Behind a patrol robot's torso a flat deck covers the equipment frame, and someone will sooner or later lean on it with 300 N. It rests at 794 mm above the floor on upright webs that run lengthwise at 60 and 180 either side of the centre plane and crosswise at 220, 320, 530 and 618 behind the neck axis; the surrounding covers are level with 797, and begin 228.5 either side and 650.5 behind. A turning flange of 72 diameter comes up at 412 behind the neck and a fixed 12 mm post at 337, an arm sweeps over the deck with its underside at 804, and the side covers' screws at 205 either side, 225 and 535 behind, must be reached from above. Six M4 posts on the frame take the deck's screws: at 162 either side, 410 and 605 behind, and at 70 either side, 207 behind, where the same screws hold down the 4 mm foot of the torso's back cover. Three a year.

The deck is flat, so it needs no forming tool: I laser cut it from 3 mm aluminium 5052-H32 sheet, prime it and paint it like the covers around it. It weighs about 1.8 kg. ABS of the same thickness would be some 0.7 kg. The webs do the carrying, except along the sides, where ABS proves too weak.

It measures 455 by 548 mm, which leaves 1 mm to the side covers. A 78 mm hole gives the turning flange 3 mm all round, and a 14 mm hole clears the post. Four 20 mm holes over the side covers' screws are closed with flat plugs.

Six low button-head screws hold it to posts on the frame. Their heads are 2.2 mm high, so the arm passes 4.8 mm above the four that lie in its sweep. A notch 280 mm wide is cut in the front edge, under the torso.

The weak place is the outer corner, which reaches 46 mm beyond the last web. With 300 N in the middle of that overhang, 23 mm out and borne by 80 mm of sheet, I estimate 300 x 23 / 120 = 58 MPa. ABS would sag 8 mm and yields at about 40 MPa, so it would fail there under a leaning hand. By the same sum the aluminium sags about 0.3 mm, and it bears 160 MPa or more, for 1.1 kg extra. The corner is still to be tested.

The model, in CadQuery:

```python
"""Deck. The origin is on the neck axis at the deck's underside, 794 above the floor; +Y points to the rear."""

import cadquery as cq

WALL = 3  # aluminium 5052-H32 sheet, as thick as the covers around it
SEAM = 1
SIDE_X = 228  # the side shells meet the deck and the rear cover here
DECK_Y = (102, 650)
POD_Y = 412


def both(*points):
    """Points on the left, and their twins on the right."""
    return [(hand * u, *rest) for hand in (1, -1) for u, *rest in points]


CLEAR = {3: 3.4, 4: 4.5, 5: 5.5, 6: 6.6, 8: 9, 10: 11}  # ISO 273
BACK_FOOT = both((70, 207))
DECK_SCREWS = both((162, 410), (162, 605)) + BACK_FOOT
WELLS = [(205, 225), (205, 535)]
DECK_PLUG_D = 20
FLANGE_D = 72
STOP_Y = {"pod": -75, "head": 61}
STOP_D = 12


def pane(u, v, radius):
    """A rounded plate between (u0, u1) and (v0, v1), as thick as the sheet."""
    return (
        cq.Workplane("XY")
        .center(sum(u) / 2, sum(v) / 2)
        .rect(u[1] - u[0], v[1] - v[0])
        .extrude(WALL)
        .edges("|Z")
        .fillet(radius)
    )


result = (
    pane((SEAM / 2 - SIDE_X, SIDE_X - SEAM / 2), DECK_Y, 2)
    .cut(pane((-140, 140), (0, 150), 20))
    .faces(">Z")
    .workplane(origin=(0, 0, 0))
    .pushPoints([(0, POD_Y)])
    .hole(FLANGE_D + 6)
    .pushPoints([(0, POD_Y + STOP_Y["pod"])])
    .hole(STOP_D + 2)
    .pushPoints(DECK_SCREWS)
    .hole(CLEAR[4])
    .pushPoints(both(*WELLS))
    .hole(DECK_PLUG_D)
)
```
